A welding robot stands on a square steel column of 241.3 mm, and this part joins the column's lower end to a concrete workshop floor. Four M16 anchors hold it, and their nuts must be reachable with a socket beside the column; the print on the floor may not exceed 500 × 500 mm. Hard braking of the arm tips the column with up to 3 kN m in any direction, and 300 are needed a year.

The part has to spread a tipping load, so it is a flat plate, plasma-cut from 12.7 mm S235 that welds readily to the column. It measures 450 mm square, inside the permitted print.

The anchors sit at ±188 mm. That leaves 67 mm from the column's face to each anchor's centre, enough for a socket. With the plate tipping about its far edge, two anchors share 3000 / (2 × 0.413) = 3.6 kN each. The floor pushes back with 7.3 kN at that edge, 104 mm from the column's face, and bends the plate there to about 63 MPa. Tipping over a corner is harder on the plate. The farthest anchor then takes 3.3 kN and the two at the sides 1.8 kN each, so the floor pushes with 6.9 kN at the corner, 142 mm from the column's. The plate is 308 mm wide across the diagonal there, and bends to about 118 MPa. That is half of S235's yield of 235 MPa, so no ribs are needed.

The holes are 20 mm, which gives M16 anchors room for drilling errors in concrete. A 60 mm hole in the middle vents the column during welding. The corners are rounded to 30 mm. Paint follows after welding.

The model, in OpenSCAD:

```openscad
// Floor plate.

$fn = 96;

FLOOR_PLATE_W = 450;
FLOOR_PLATE_T = 12.7;
FLOOR_PLATE_R = 30;
ANCHORS = [for (x = [-188, 188], y = [-188, 188]) [x, y]];
ANCHOR_HOLE = 20;
VENT_D = 60;

module floor_plate_flat() {
    difference() {
        offset(r = FLOOR_PLATE_R)
            square(FLOOR_PLATE_W - 2 * FLOOR_PLATE_R, center = true);
        for (p = ANCHORS)
            translate(p)
                circle(d = ANCHOR_HOLE);
        circle(d = VENT_D);
    }
}

linear_extrude(height = FLOOR_PLATE_T)
    floor_plate_flat();
```
